Scissor lift base, cross wall behind the screw's thrust bearing: it takes the pull of the lifting screw into the welded base. Datum: the screw's axis and the wall's rear face; the bearing sits on the front.

- Bearing housing: spigot 86 mm, flange 124 mm, four M8 on a 104 circle.
- Thrust: 35 kN rearward through that flange, and 58 kN if the drive stalls.
- Side cheeks: inner faces 201 mm to each side.
- Two ties, 20 mm high at the axis's height, pull forward on the front face from 64 to 144 mm out on each side.
- Rubber buffers with M8 studs, 120 mm to each side, on the rear face.
- Scissor arms sweep over the wall beyond 145 mm from the axis: nothing there may stand more than 12 mm above it.
- Once welded, the base is open only from behind.
- 300 a year.

If the cheeks alone held this wall, the section through the bore would see about 420 MPa. The ties cut the free span and bring it to about 180 MPa at 30 mm thickness, and 300 MPa in a stall, which S355 still carries.

I flame cut it from ground plate. It is 132 mm high round the 86 mm bore, which leaves 46 mm of steel above and below together. Toward the cheeks it narrows to 36 mm, from 26 below the axis to 10 above, so the arms pass over.

Welding would pull a finished bore out of line, so the bore and threads are cut afterwards. All of them can be reached from behind: the bore and the four M8 go right through, and the two buffer threads are blind, 12 mm deep.

CAD program (OpenSCAD, mm):

```openscad
// Thrust wall.

$fn = 96;
eps = 0.01;

PITCH = 1.25;  // M8
CHEEK_X = 201;  // inner faces of the side cheeks
THRUST_WALL_T = 30;
BUFFER_X = 120;
CARTRIDGE_D = 86;
CARTRIDGE_PCD = 104;
WALL_END = [CHEEK_X, 10];  // low enough for the arms to pass over

function unit(v) = v / norm(v);

function symmetric(half) = [
    each half,
    for (i = [len(half) - 1 : -1 : 0]) [-half[i][0], half[i][1], half[i][2]]
];

// Arc of radius r in the corner p between its neighbours a and b.
function arc(a, p, b, r) =
    let (
        u = unit(a - p),
        v = unit(b - p),
        half = acos(u * v) / 2,
        centre = p + unit(u + v) * r / sin(half),
        start = p + u * r / tan(half) - centre,
        from = atan2(start[1], start[0]),
        sweep = sign(cross(p - a, b - p)) * (180 - 2 * half),
        steps = ceil(abs(sweep) / 360 * $fn) + 1
    )
    [for (k = [0 : steps]) centre + r * [cos(from + sweep * k / steps), sin(from + sweep * k / steps)]];

// A flat face through corners [u, v, radius], sharp where the radius is 0.
module profile(points) {
    n = len(points);
    xy = [for (p = points) [p[0], p[1]]];
    polygon([
        for (i = [0 : n - 1])
            each points[i][2] > 0
                ? arc(xy[(i + n - 1) % n], xy[i], xy[(i + 1) % n], points[i][2])
                : [xy[i]]
    ]);
}

module cartridge_bore() {
    sink = 0.5;
    translate([0, 0, -eps]) {
        cylinder(d = CARTRIDGE_D, h = THRUST_WALL_T + 2 * eps, $fn = 192);
        cylinder(d1 = CARTRIDGE_D + 2 * (sink + eps), d2 = CARTRIDGE_D, h = sink + eps, $fn = 192);
    }
}

// A blind thread has three pitches of core hole beyond it.
module blind_tap(d, depth) {
    translate([0, 0, -eps]) {
        cylinder(d = d, h = depth + eps);
        cylinder(d = d - PITCH, h = depth + 3 * PITCH + eps);
    }
}

module thrust_wall() {
    difference() {
        linear_extrude(THRUST_WALL_T)
            profile(symmetric([
                [56, -66, 20],
                [124, -26, 20],
                [CHEEK_X, -26, 0],
                [WALL_END[0], WALL_END[1], 0],
                [143, WALL_END[1], 20],
                [120, 22, 20],
                [56, 66, 20]
            ]));

        // all from behind, where the welded base is open
        cartridge_bore();
        for (angle = [45 : 90 : 315])
            rotate([0, 0, angle])
                translate([CARTRIDGE_PCD / 2, 0, -eps])
                    cylinder(d = 8, h = THRUST_WALL_T + 2 * eps);
        for (side = [-1, 1])
            translate([side * BUFFER_X, 0, 0])
                blind_tap(8, 12);
    }
}

thrust_wall();
```
